This part forms the back and both long sides of an indoor enclosure, 485 x 309 mm, that hangs on an overhead busway and carries about 14 kg plus a 150 N pull. From the centre of the back's outer face (x along, z up), a 42 x 105 mm moulding passes through at (185, 0) and an earth jaw of 24 x 21 mm at (100, 12.5). M5 studs stand at (65 ± 79, 12.5 ± 64), (185 ± 17, ±72), (113, -95 ± 22) and (100 ± 22, 12.5), with an M6 stud at (35, -70). A 27.8 mm bearing boss crosses the lower side at x = 65, 52 mm forward. The cover's inner face lies 136.5 mm forward, and its two M4 screws enter floating nuts at (30, ±144). We need 2,000 a year.

Back and sides are one U of 1.5 mm DC01, laser-cut and bent, so the whole hole pattern is cut in one flat blank and its positions don't depend on welding. Separate end walls close it.

The side walls stop at 132.5 mm, 4 mm short of the cover's inner face. Only two tabs, 20 mm wide, go on to 136.5 mm and turn 18 mm inward, so the cover rests on metal where its screws pull. Their holes are 6.4 mm, which leaves the M4 screws room to follow the floating nuts.

The moulding's window is 43 x 106 mm, 0.5 mm clear all round. The earth jaw's window is 26.5 x 22.4 mm; it can be close because box and jaw share one potential. The boss hole is 28 mm. Stud holes are 5 and 6 mm, for studs pressed into the sheet.

The part in OpenSCAD (millimetres):

```openscad
// Box, lying on its back: y here is the brief's z (up), and z points forward to the cover.

$fn = 96;

THIN = 1.5;
BEND_R = 1.5;
M6_HOLE = 6.4;
COVER_L = 490;
COVER_H = 314;
COVER_SCREWS = [for (s = [1, -1]) [30, s * 144]];
BOX_L = COVER_L - 5;
BOX_H = COVER_H - 5;
DEPTH = 138;
TAB_W = 20;
TAB_L = 18;
WALL_EDGE_Y = 5.5;
BOSS_D = 28;
BREAKER_X = 65;
BREAKER_Z = 12.5;
PAN_STUDS = [for (x = [79, -79], z = [64, -64]) [x, z]];
BAIL_H = 52;
STAB_X = 185;
BASE = [42, 105];
POCKET = [26.5, 22.4];
BASE_STUDS = [for (x = [17, -17], z = [72, -72]) [x, z]];
NEUTRAL_X = 113;
NEUTRAL_Z = -95;
NEUTRAL_STUDS = [for (s = [1, -1]) [0, s * 22]];
EARTH_STAB = [100, BREAKER_Z];
EARTH_STUDS = [[22, 0], [-22, 0]];
EARTH_LUG = [35, -70];
eps = 0.01;

function shifted(points, d) = [for (p = points) p + d];

STUDS = concat(
    shifted(PAN_STUDS, [BREAKER_X, BREAKER_Z]),
    shifted(BASE_STUDS, [STAB_X, 0]),
    shifted(NEUTRAL_STUDS, [NEUTRAL_X, NEUTRAL_Z]),
    shifted(EARTH_STUDS, EARTH_STAB)
);

module rounded_rectangle(size, r) {
    offset(r = r)
        square([size[0] - 2 * r, size[1] - 2 * r], center = true);
}

// The section of the bent sheet: floor, walls and the lips for the tabs.
module section() {
    height = DEPTH - THIN;
    difference() {
        translate([0, height / 2])
            difference() {
                rounded_rectangle([BOX_H, height], BEND_R + THIN);
                rounded_rectangle([BOX_H - 2 * THIN, height - 2 * THIN], BEND_R);
            }
        translate([-(BOX_H / 2 - TAB_L), height / 2])
            square([BOX_H - 2 * TAB_L, height]);
    }
}

module floor_openings() {
    translate([STAB_X, 0])
        rounded_rectangle([BASE[0] + 1, BASE[1] + 1], 2);
    for (p = STUDS)
        translate(p) circle(d = 5);
    translate(EARTH_LUG) circle(d = 6);
    translate(EARTH_STAB) rounded_rectangle(POCKET, 1);
}

difference() {
    rotate([90, 0, 90])
        linear_extrude(BOX_L, center = true)
            section();

    // leaves a tab for each cover screw
    translate([0, 0, DEPTH - WALL_EDGE_Y])
        linear_extrude(WALL_EDGE_Y)
            difference() {
                square([BOX_L + 2 * eps, BOX_H + 2 * eps], center = true);
                for (p = COVER_SCREWS)
                    translate(p) square([TAB_W, 2 * TAB_L], center = true);
            }

    translate([0, 0, -eps])
        linear_extrude(THIN + 2 * eps)
            floor_openings();

    // room for the cage nuts' float
    for (p = COVER_SCREWS)
        translate([p[0], p[1], DEPTH - 2 * THIN - eps])
            cylinder(d = M6_HOLE, h = THIN + 2 * eps);

    translate([BREAKER_X, -(BOX_H / 2 - THIN) + eps, BAIL_H])
        rotate([90, 0, 0])
            cylinder(d = BOSS_D, h = THIN + 2 * eps);
}
```
